Design the white disc that closes the rear of a robot joint. It lies in a plastic ring with a recess of 96.3 mm diameter and 2 mm depth; the ledge at its bottom, taken as zero, is about 2.5 mm wide. Soft wires pass 0.4 mm under the ledge's level, and the nearest screw heads are 2.4 mm under it. Someone may lean on the middle with 50 N, and then only the wires may be touched. The ring has the screws, so the disc need never come out of it. Splashes and cleaning cloths are the surroundings. Per year: 9,000.

A person's push decides the thickness. In polycarbonate, a 2.5 mm disc resting freely on its ledge sinks by about 1.5 mm under 50 N in the middle, so the screw heads 2.4 mm below stay clear. The bonded edge makes it somewhat stiffer. Polycarbonate also takes knocks without cracking.

The disc is 96 mm across, which leaves 0.15 mm all round in the recess. It stands 0.5 mm above the ring, and a 0.5 mm chamfer starts exactly at the ring's top, so no step catches a cloth.

It is moulded with the gate in the middle of the hidden face. The plastic then flows out evenly, which helps flatness, and the visible side has no mark. There are no ribs or holes, so nothing shows through as a sink.

The model, in CadQuery:

```python
"""Large lid."""

import cadquery as cq

RING_HEIGHT = 4.5
LID = 2.5
LID_SEAT = 2.5

lid_r = 48

lid = (
    cq.Workplane("XY")
    .circle(lid_r)
    .extrude(LID)
    .faces(">Z")
    .edges()
    .chamfer(LID_SEAT + LID - RING_HEIGHT)
)

result = lid
```
